- Hollow motor shaft of a robot joint: 0.8 N m peak, 3,000 rpm. A 10 mm tube that turns slowly with the joint's output passes through it without touching.
- Datum: the face that the rear bearing stops against, z = 0, positive to the rear.
- Two bearings, 15 × 24 × 5, pressed on: rear at 0 to 5, front at -40 to -35, each against a shoulder.
- Magnet ring, bore 17.55, from -32 to -5, bonded.
- Wave generator, bore 14, pressed on from -53 to -45.5. Its hub goes on with a bore of 15.25 and stops on the front bearing's inner ring at -40.
- Brake stack, slid on from the rear: spacer (bore 15.25) to 8, star (bore 14.2) to 9.5, disc spring to 10.15, then a 14 mm circlip 1 mm thick. The spring pushes with 300 N, and its height decides the brake's 0.9 N m.
- Encoder disc with a push-on hub, bore 13, 3 mm long, stopping at 12.2.
- All seats run true to each other.
- 40 a year.

Diameters fall from the middle to both ends, so every neighbour slides on from its own side. The magnets' seat is 17.5 mm, the bearing seats 15.01, the wave generator's 14.02, the star's 13.98 and the disc's 13.02. An 11 mm bore leaves 0.5 mm around the tube.

The shaft is turned from 42CrMo4 bar, 68.5 mm long. Bearing, generator and disc seats are ground in one holding, which makes them concentric. Reliefs 1.1 mm wide at both bearing shoulders let the wheel run out and the rings sit flat.

The disc's shoulder at 12.2 has a relief too, a groove 12.6 mm across from 12.2 to 12.7. Without it, the wheel's corner would leave a radius there, about 0.2 mm, and keep the hub that far off its stop. The groove leaves a wall of 0.8 mm.

The circlip's groove is 13.4 mm across and 1.1 mm wide. Its outer face lies at 11.15, held to ±0.03 mm from the datum, because that distance sets the spring's height and so the brake.

The groove is also the weakest section that the spring loads. 300 N over 46 mm² is 6.5 MPa, and 0.9 N m of twist adds 3.5 MPa, so strength decides nothing here.

The part in build123d (millimetres):

```python
"""Large rotor shaft. z runs to the rear, and the brief's datum lies at z = 80."""

from functools import cache
from types import SimpleNamespace
from build123d import *

SEAL_SECTION = 4
BEARING_ID = 15
BEARING_W = 5
SHAFT_END_D = 14
SHAFT_D = 17.5
SHAFT_BORE = 11
DISC_BORE = 13
MAGNET_T = 3
REAR_T = 7
PILLAR_H = 15
CAP_PILLAR_H = 10
BOARD_T = 1.6
STAR_T = 1.5
STAR_LIFT = 1
DISC_LIFT = 4.2
BRAKE_SPRING_RISE = 0.15
CIRCLIP_T, GROOVE_D, GROOVE_W = 1, 13.4, 1.1  # DIN 471 14


def joint_size(**sizes):
    """One size of joint, of which the shaft uses only some sizes. z runs from the joint's output to its rear; the rear bearing's shoulder is at rear_z."""
    j = SimpleNamespace(**sizes)
    j.branch_d, j.chamber_d, j.neck_d = j.d - 2, j.d - 6, j.gear_d - 6
    j.rear_top = j.rear_z + REAR_T
    j.board_z = j.rear_top + PILLAR_H
    j.pillar_top = j.board_z + BOARD_T + CAP_PILLAR_H
    j.star_z = j.rear_top + STAR_LIFT
    j.clip_z = j.star_z + STAR_T + j.spring_t + BRAKE_SPRING_RISE
    j.disc_z, j.magnet_z = j.star_z + DISC_LIFT, j.board_z - MAGNET_T - 2.5
    j.seal_d, j.cam_z = j.neck_d + 2 * SEAL_SECTION, j.gear_top - 9
    j.seat_z = j.motor_z - BEARING_W
    j.stack = (j.motor_z + 3, j.rear_z - 5)
    j.window_x, j.window_z = j.stator_d / 2 + 3, (j.height - 7, j.height + j.socket_d / 2 - 3)
    return j


LARGE = joint_size(d=90, height=61.9, reach=58, rim=102.5, top=127, band=10.5, socket_d=80, socket_l=10, seam=(8, 4, 12, 5.3), gear_d=82, gear_top=36, gear_bolts=(8, 4, 30, 72),
                   hub_d=60, hub_bolts=(8, 4, 12, 42), motor_z=45, stator_d=64, rotor_d=39, rear_z=80, pillar_pcd=74, motor_ways=9, motor_inset=7.2, spring_t=0.5)


def half_section(points):
    """Sketch of a turned piece's half section from (radius, z) points."""
    with BuildSketch(Plane.XZ) as section:
        Polygon(*points, align=None)
    return section.sketch


CAM_SEAT_R, BEARING_SEAT_R, STAR_SEAT_R, DISC_SEAT_R = SHAFT_END_D / 2 + 0.01, BEARING_ID / 2 + 0.005, SHAFT_END_D / 2 - 0.01, DISC_BORE / 2 + 0.01  # all but the star's are ground


def rotor_shaft_ends(j, stock=0):
    """Outlines from the gear end and from the brake end to the magnets' seat; stock is left for grinding."""
    cam, seat, disc, body, back = CAM_SEAT_R + stock, BEARING_SEAT_R + stock, DISC_SEAT_R + stock, SHAFT_D / 2, j.disc_z + 3.3
    return ([(cam - 0.3, j.cam_z), (cam, j.cam_z + 0.5), (cam, j.gear_top - 0.3), (seat, j.gear_top + 0.5), (seat, j.motor_z), (body, j.motor_z)],
            [(disc - 0.2, back), (disc, back - 0.5), (disc, j.disc_z), (STAR_SEAT_R, j.disc_z), (STAR_SEAT_R, j.star_z - 0.7), (seat, j.star_z - 1.5), (seat, j.rear_z), (body, j.rear_z)])


def rotor_shaft_grooves(j):
    """Radius, lower edge and width of the reliefs at the bearings' shoulders, of the circlip's groove and of the relief at the disc's shoulder."""
    return [(BEARING_ID / 2 - 0.2, j.motor_z - GROOVE_W, GROOVE_W), (BEARING_ID / 2 - 0.2, j.rear_z, GROOVE_W), (GROOVE_D / 2, j.clip_z + CIRCLIP_T - GROOVE_W, GROOVE_W),
            (DISC_BORE / 2 - 0.2, j.disc_z, 0.5)]


def rotor_shaft(j):
    front, back = rotor_shaft_ends(j)
    with BuildPart() as shaft:
        revolve(half_section([(SHAFT_BORE / 2, front[0][1]), *front, *back[::-1], (SHAFT_BORE / 2, back[0][1])]), Axis.Z)
        for r, z, width in rotor_shaft_grooves(j):
            revolve(half_section([(r, z), (SHAFT_D, z), (SHAFT_D, z + width), (r, z + width)]), Axis.Z, mode=Mode.SUBTRACT)
    return shaft.part


@cache
def make_large_rotor_shaft():
    return rotor_shaft(LARGE)


result = make_large_rotor_shaft()
```
